A vertical spindle for a laboratory carousel runs in two 6004 bearings inside one plain housing bore of 42 mm. This part keeps their outer rings 27 mm apart, face to face, and must slide in by hand after the lower bearing. The inner rings, 27 mm in outside diameter, turn with the spindle and may not be touched. A spring preloads the bearings with 60 N through this part, and the turning parts and their load add about 60 N. The space is dry and closed. We need 200 a year.

The job is to hold a distance, so a plain ring does it. I turn it from aluminium tube, part it off and face it to 27 mm; the two end faces matter, because they set the bearings square.

The outside is 41.8 mm, 0.1 mm clear of the bore all round, so it drops in without jamming. The inside is 36 mm, which leaves 4.5 mm to the turning inner rings and a wall of 2.9 mm. That wall has 354 mm² of section, so 120 N gives only 0.3 MPa. Two shoulders machined in the housing would do the same job, but the bore could then no longer be finished straight through from one end.

CAD program (FreeCAD, mm):

```python
"""Bearing sleeve."""

import FreeCAD as App
import Part
from FreeCAD import Vector

B6004_D = 42
SEAT_BORE = 36
BEARING_GAP = 27

outside = Part.makeCylinder((B6004_D - 0.2) / 2, BEARING_GAP)
inside = Part.makeCylinder(SEAT_BORE / 2, BEARING_GAP)

result = outside.cut(inside)
Part.show(result)
```
